Half of a 60 mm mecanum wheel: the outer flange, left hand. Heights in mm are from the wheel's middle plane, outwards positive.

Nine barrel rollers, 12 across and 24.6 long over their cores, turn on 2 × 30 pins. The pins' middles lie at height 0 on radius 24, 40° apart. They lean 45°, outer ends clockwise seen from outside. Hold those outer ends; a roller can put 4 N on one.

The inner flange already grips the pins. It has a 31.2 bore from 0 to −7.4, with a 3 wide key in line with one roller. Two 2 mm tapping screws come through it at radius 12.7, square to the key, from −4.6 to +2.

A 6.5 hexagon on the axis reaches +3.6. A hub cap, 28.5 across and 8 high, sits on a face at +4. Only the rollers may touch the floor. Any mould: no slides. 10,000 a year.

Nine slanted seats and no slides: each seat is therefore a groove open towards the middle plane, so the ABS flange leaves its mould straight. The same opening lets it drop over pins that already stand in the other half.

The seats are 2.15 mm wide, an easy fit, with funnels that catch the pins. A spigot 4.2 mm long and 30.9 across, with a 3.2 mm notch for the key, enters first and lines everything up. A pin bears on about 2.5 mm of seat, so 4 N gives 0.8 MPa.

Each pin's end sits in a thumb-shaped lobe. The lobes reach radius 29.4, about 0.6 mm inside the tread. Between them the rollers have open rooms, and the ring behind is cored out.

A dish in the outer face takes the hub cap on a 1.5 mm web. Two bosses reach down to −4.6, with 1.6 mm pilot holes for the screws. The hexagonal hole has a 10 mm sleeve round it.

The part in CadQuery (millimetres):

```python
"""Outer flange LH."""

import math
import cadquery as cq

WHEEL_D = 60
DRAFT = 0.7  # degrees, on moulded walls and the hexagon
SLIP, RUN, END_PLAY, LEAD_IN = 0.2, 0.15, 0.2, 0.3  # play between mouldings, of a moulding on steel and at each end of a pin
PIN_D = 2  # ISO 2338 pins
PIN_RUN = PIN_D + RUN
SCREW_2_PILOT = 1.6
ROLLERS = 9
ROLLER_ANGLE = 45
ROLLER_D = 12
ROLLER_CIRCLE = (WHEEL_D - ROLLER_D) / 2
ROLLER_PIN_L = 30
LOBE_FACE, LOBE_WIDEST, WHEEL_FACE = 12.5, 8.8, 14.6
LOBE_ROWS = [(4.5, 22.9, 24.5, 21.5), (6.5, 23.9, 28.2, 21.5), (LOBE_WIDEST, 24.2, 29.4, 21.5), (11, 23.6, 28.7, 21.5),
             (12.6, 22.4, 26.9, 22), (13.7, 21, 24.3, 22.5), (14.3, 19.6, 21.2, 23), (WHEEL_FACE, 18.2, 18.2, 23)]
LOBE_SHAPE = (0, 0.07, 0.5, 0.88, 1, 0.88, 0.5, 0.07)  # share of a lobe's height, through one pitch
ROLLER_ROOM = ((LOBE_FACE, 5.45), (-1, 6.75))  # along the roller, radius
DRUM_R, DRUM_BORE_R, SPIGOT_H, SPIGOT_PLAY, KEY_W = 17.2, 15.6, 4.2, 0.3, 3  # spigot and key engage before the roller pins do
SEAT_FLARE = 0.4
HOLLOW = ((22, 9.8), (17.4, 12.4))  # roof of the cored ring behind the lobes
DISH_R, DISH_Z, DISH_MOUTH_R, OUTER_WEB = 14.4, 11, 17.6, (2.5, 4)
INNER_WEB = (7.4, 9)
HEX_AF, HEX_SLEEVE = 6.7, 10
HEX_SOCKET = HEX_AF + SLIP
WHEEL_SCREW_R = 12.7
WELL_FOOT = 4.6
BOSS_D = 4.4
TAPER = math.tan(math.radians(DRAFT))


def polar(r, angle, z):
    a = math.radians(angle)
    return cq.Vector(r * math.cos(a), r * math.sin(a), z)


def turned(*profile):
    """A solid of revolution about z from (radius, z) corners."""
    return cq.Workplane("XZ").polyline(profile).close().revolve(360, (0, 0, 0), (0, 1, 0))


def post(d, root, tip):
    """A drafted round boss or core pin about z, d across at its root."""
    return turned((0, root), (d / 2, root), (d / 2 - TAPER * abs(tip - root), tip), (0, tip))


def bore(d, mouth, end):
    """A straight bore about z with a lead-in at its mouth."""
    return turned((0, mouth), (d / 2 + LEAD_IN, mouth), (d / 2, mouth + math.copysign(LEAD_IN, end - mouth)), (d / 2, end), (0, end))


def roller_plane(along=0.0):
    """Square to the first roller's axis; x points away from the wheel's axis."""
    lean = math.radians(ROLLER_ANGLE)
    s, c = math.sin(lean), math.cos(lean)
    return cq.Plane(origin=(ROLLER_CIRCLE, along * s, along * c), xDir=(1, 0, 0), normal=(0, s, c))


def flange_skin():
    """The domed face with its nine thumb-shaped lobes."""
    steps = len(LOBE_SHAPE)
    count = ROLLERS * steps
    rows = []
    for z, valley, crest, angle in LOBE_ROWS:
        points = [polar(valley + (crest - valley) * LOBE_SHAPE[k % steps], angle + (k - steps / 2) * 360 / count, z) for k in range(count)]
        edge = cq.Edge.makeSpline(points, periodic=True, parameters=list(range(count + 1)))
        rows.append(cq.Wire.assembleEdges([edge]))
    return cq.Workplane(obj=cq.Solid.makeLoft(rows))


def u_section(plane, r, out, down):
    """Round where it wraps a roller, open outwards and towards the wheel's middle."""
    return (
        cq.Workplane(plane)
        .moveTo(-r, 0)
        .threePointArc((-r * math.sqrt(0.5), -r * math.sqrt(0.5)), (0, -r))
        .lineTo(out, -r)
        .lineTo(out, down)
        .lineTo(-r, down)
        .close()
        .val()
    )


def around(shape):
    """One copy of a shape for each roller."""
    return cq.Workplane("XY").newObject(
        [shape.moved(cq.Location((0, 0, 0), (0, 0, 1), k * 360 / ROLLERS)) for k in range(ROLLERS)]
    )


def flange_hollows(seat_d):
    """A room for each roller, a seat with a funnel for each pin's end, and the cored ring behind the lobes."""
    room = cq.Solid.makeLoft([u_section(roller_plane(along), r, r + 3, 12) for along, r in ROLLER_ROOM])

    end, r = ROLLER_PIN_L / 2 + END_PLAY, seat_d / 2
    half = [(r + 0.01, 0.5), (r + SEAT_FLARE, 2.2), (r + SEAT_FLARE + 0.1, 8)]
    corner = roller_plane(end).toWorldCoords((0, r, 0))
    inside = cq.Workplane(cq.Plane(origin=corner, xDir=(1, 0, 0), normal=(0, -1, -TAPER))).rect(40, 40).extrude(20)
    seat = (
        cq.Workplane(roller_plane(end))
        .moveTo(-r, 0)
        .threePointArc((0, -r), (r, 0))
        .polyline(half + [(-x, y) for x, y in half[::-1]], includeCurrent=True)
        .close()
        .extrude(LOBE_FACE - 1 - end)
        .intersect(inside)
    )

    (outer, eave), (inner, ridge) = HOLLOW
    return (
        turned((inner - TAPER * (ridge + 1), -1), (outer + TAPER * (eave + 1), -1), (outer, eave), (inner + 1.2, ridge), (inner, ridge))
        .union(around(room))
        .union(around(seat.val()))
    )


def outer_flange_body():
    """The outer flange before its rollers' rooms are cored."""
    under, over = OUTER_WEB
    inside, spigot = DISH_R - 0.2, DRUM_BORE_R - SPIGOT_PLAY / 2
    web = turned((0, under), (inside - 0.1, under), (inside, -SPIGOT_H), (spigot - 0.4, -SPIGOT_H), (spigot - TAPER * SPIGOT_H, 0.6 - SPIGOT_H), (spigot, 0),
                 (DRUM_R + 0.5, 0), (DRUM_R + 0.5, 6), (0, 6))
    dish = (
        cq.Workplane("XZ")
        .moveTo(DISH_MOUTH_R, WHEEL_FACE)
        .lineTo(DISH_MOUTH_R, WHEEL_FACE + 1)
        .lineTo(0, WHEEL_FACE + 1)
        .lineTo(0, over)
        .lineTo(DISH_R - TAPER * (DISH_Z - over), over)
        .lineTo(DISH_R, DISH_Z)
        .radiusArc((DISH_MOUTH_R, WHEEL_FACE), 7)
        .close()
        .revolve(360, (0, 0, 0), (0, 1, 0))
    )
    sleeve = cq.Workplane("XY").circle(HEX_SLEEVE / 2).extrude(over)
    across = HEX_SOCKET - 2 * TAPER * INNER_WEB[1]
    socket = cq.Workplane("XY").polygon(6, across / math.cos(math.pi / 6)).extrude(over + 1, taper=DRAFT)
    flange = flange_skin().union(web).cut(dish).union(sleeve).cut(socket)

    for y in (-WHEEL_SCREW_R, WHEEL_SCREW_R):
        flange = flange.union(post(BOSS_D, under, -WELL_FOOT).translate((0, y, 0)))
        flange = flange.cut(bore(SCREW_2_PILOT, -WELL_FOOT, under).translate((0, y, 0)))

    key = (KEY_W + SLIP) / 2
    half = [(key + 0.5, -SPIGOT_H), (key + TAPER * SPIGOT_H, 0.8 - SPIGOT_H), (key, 0)]
    keyway = (
        cq.Workplane("YZ", origin=(DISH_R, 0, 0))
        .polyline(half + [(-y, z) for y, z in half[::-1]])
        .close()
        .extrude(2, both=True)
    )
    return flange.cut(keyway)


def make_outer_flange_rh():
    return outer_flange_body().cut(flange_hollows(PIN_RUN))


part = make_outer_flange_rh()

result = part.mirror("XZ")
```
